Lever on one jaw of a grapple. Through it, two links keep this jaw in step with the other.
- Datum: the jaw's pivot axis, x outward, y up.
- Link pin: 25 mm diameter, at (-11.5, -42.9).
- Cross tube that carries the lever: 63.5 mm outside, at (69, 4).
- A 30 mm pivot pin passes through the datum and must not be touched.
- One link runs on each side of the lever, with 0.5 mm of play. The gap between the links is 13.7 mm.
- Worst load: 76 kN at the pin with the jaws shut. With them open it is 66 kN, and its line passes 76 mm from the tube's axis.
- Rubble and dirt; shock loads.
- 300 a year.

With the jaws open the tube has to take 66 kN × 76 mm = 5.0 kN m from this lever, so the weld comes first. The plate wraps the tube over 235°, with a fillet of 8 mm throat on each side. That is 2 × 130 mm of weld, which sees about 76 MPa from the moment and 32 MPa from the direct force.

The gap between the links fits a 12.7 mm plate. At the pin the eye has a radius of 22 mm, which leaves 2 × 9.5 × 12.7 = 241 mm²: 315 MPa at 76 kN. That is close to the yield of plain structural steel, so I use wear steel of 450 HB, laser cut and welded with preheat.

The straight line from the eye to the top of the tube would cross the pivot pin. A bite of 19 mm radius clears the pin by 4 mm, and about 41 mm of plate remains beside it. The pin's hole is bored after welding.

CAD program (FreeCAD, mm):

```python
"""Link lug."""

from math import acos, atan2, cos, degrees, hypot, radians, sin

import FreeCAD as App
import Part
from FreeCAD import Vector

PLATE_13 = 12.7
SLIP = 0.2  # between a cut hole and what is welded into it


def polar(r, angle, centre=(0, 0)):
    return centre[0] + r * cos(radians(angle)), centre[1] + r * sin(radians(angle))


TUBE_AT = (69, 4)
TUBE_D = 63.5
LINK_LEVER, LINK_LEVER_ANGLE, LINK_R = 44.4, 255, 22  # keeps the jaws in step within half a degree
LINK_LUG_HEEL = 345
LUG_BAND_R = 43
LUG_RELIEF_R = 19
LINK_LUG_TOE = polar(LUG_BAND_R, 110, TUBE_AT)
LINK_AT = polar(LINK_LEVER, LINK_LEVER_ANGLE)
PIN_D = 25
LUG_T = PLATE_13


def tangent_point(point, centre, r, hand):
    """Where a line from a point touches a circle, on one hand of it."""
    dx, dy = point[0] - centre[0], point[1] - centre[1]
    return polar(r, degrees(atan2(dy, dx) + hand * acos(r / hypot(dx, dy))), centre)


def line(start, end):
    return Part.LineSegment(Vector(*start, 0), Vector(*end, 0)).toShape()


def arc(start, end, centre, r):
    """An arc about a centre, counterclockwise from start to end."""
    a = degrees(atan2(start[1] - centre[1], start[0] - centre[0]))
    b = degrees(atan2(end[1] - centre[1], end[0] - centre[0]))
    middle = polar(r, a + (b - a) % 360 / 2, centre)
    return Part.Arc(Vector(*start, 0), Vector(*middle, 0), Vector(*end, 0)).toShape()


def lug(eyes, toe, heel):
    """A lever with one eye or two, (centre, radius) from the top down. It wraps the cross tube from its toe to its heel, and clears the pivot pin."""
    circles = [*eyes, (TUBE_AT, LUG_BAND_R)]
    start, end = tangent_point(toe, *eyes[0], 1), polar(LUG_BAND_R, heel, TUBE_AT)
    edges = [line(end, TUBE_AT), line(TUBE_AT, toe), line(toe, start)]
    for (a, ra), (b, rb) in zip(circles, circles[1:]):
        normal = degrees(atan2(b[1] - a[1], b[0] - a[0]) - acos((ra - rb) / hypot(b[0] - a[0], b[1] - a[1])))
        leave = polar(ra, normal, a)
        edges.append(arc(start, leave, a, ra))
        start = polar(rb, normal, b)
        edges.append(line(leave, start))
    edges.append(arc(start, end, TUBE_AT, LUG_BAND_R))
    plate = Part.Face(Part.Wire(edges)).extrude(Vector(0, 0, LUG_T))

    holes = [((0, 0), LUG_RELIEF_R), (TUBE_AT, (TUBE_D + SLIP) / 2)]
    holes += [(centre, PIN_D / 2) for centre, r in eyes]
    for centre, r in holes:
        plate = plate.cut(Part.makeCylinder(r, LUG_T + 2, Vector(*centre, -1)))
    return plate


lever = lug([(LINK_AT, LINK_R)], LINK_LUG_TOE, LINK_LUG_HEEL)

result = lever
Part.show(result)
```
